On top of the mower a round cap has an opening above the satellite antenna, and this part covers it.

Datum: the cap's axis, heights above the lawn. The opening's wall has a radius of 56.6 mm. A ledge at z = 256 runs from 52.5 mm radius out to that wall. The cap's crest around it is at z = 267; stay below that. The antenna's top is at z = 254. Three screws hold the cap, at 45.5 mm radius under this part; their heads are 8 mm across and reach up to z = 257.

Radio signals from the sky must pass. Rain that collects in the sunken opening has to run away under the part into the antenna's well, which drains. Our brand mark needs a raised field of at least 18 × 50 mm. It carries no load, sees full sun, and must come off for service without visible screws. 40,000 a year.

The antenna looks through this part, so it must be plastic without metal or metallic paint. ASA moulded in its final colour stands the sun and needs no coating.

It is a plain disc, 2.5 mm thick and 111.2 mm across, which leaves a 1 mm gap all round for rain to enter. Six curved feet, 1.5 mm high, stand on the ledge. Between them are gaps about 16 mm wide, through which the water runs inward to the well. The feet also give double-sided tape its place, so no screw shows and the disc can be peeled off.

The disc's underside is at z = 257.5, 3.5 mm above the antenna and 0.5 mm above the heads of the cap's screws, which it hides. The brand's field is an oblong of 26 × 64 mm at its foot, with sides sloped at 30 degrees, and leaves about 20 × 58 mm on top, at z = 265. It is hollow below, with a 2.2 mm wall on top, so the mark's face has no thick place that could sink. The sloped sides are 3.2 mm thick as drawn, more than the disc's 2.5 mm, and can show a faint sink mark. Before the mould is cut, the hollow must grow by 1.2 mm on every side at the same height, which brings them to 2.2 mm too.

The model, in build123d:

```python
"""Cap centre."""

import math
from functools import cache
from build123d import *

DRAFT = 1
CENTRE_R = 56
CENTRE_Z = 260
CENTRE_FOOT = 1.5


def lean(height, degrees=DRAFT):
    return abs(height) * math.tan(math.radians(degrees))


def turned(profile, at=(0, 0)):
    """A solid of revolution about an upright axis, from (radius, height) corners."""
    return Solid.revolve(Face(Wire.make_polygon([(at[0] + r, at[1], z) for r, z in profile])), 360, Axis((*at[:2], 0), (0, 0, 1)))


def peg(at, d, root, tip, draft=DRAFT):
    """A boss or a cored hole of diameter d at its root, which narrows toward its tip."""
    return turned([(0, root), (d / 2, root), (d / 2 - lean(tip - root, draft), tip), (0, tip)], at)


def oblong(x0, x1, y0, y1, r, z=0):
    face = Face.make_rect(x1 - x0, y1 - y0, Plane(((x0 + x1) / 2, (y0 + y1) / 2, z)))
    return face.fillet_2d(r, face.vertices()) if r else face


def pad(x0, x1, y0, y1, r, root, tip, draft=DRAFT):
    """A block with round corners, of the given plan at its root, which narrows toward its tip."""
    s = lean(tip - root, draft)
    if not draft:
        return Solid.extrude(oblong(x0, x1, y0, y1, r, root), (0, 0, tip - root))
    return Solid.make_loft([oblong(x0, x1, y0, y1, r, root).outer_wire(), oblong(x0 + s, x1 - s, y0 + s, y1 - s, r and max(r - s, 0.3), tip).outer_wire()], True)


CAP_WALL = 2.5


def cap_badge(wall):
    return pad(-13 + wall, 13 - wall, -32 + wall, 32 - wall, 10 - wall, CENTRE_Z - 0.5 - 1.2 * wall, CENTRE_Z + 5 - wall, 30)


@cache
def make_cap_centre():
    with BuildPart() as centre:
        add([peg((0, 0), 2 * CENTRE_R - 0.8, CENTRE_Z - 2.5, CENTRE_Z, 2), cap_badge(0)])
        add(cap_badge(2.2), mode=Mode.SUBTRACT)
        with BuildSketch(Plane.XY.offset(CENTRE_Z - CAP_WALL)):
            with PolarLocations(0, 6):
                SlotArc(Edge.make_circle(CENTRE_R - 2, start_angle=-20, end_angle=20), 2.6)
        extrude(amount=-CENTRE_FOOT)
    return centre.part


result = make_cap_centre()
```
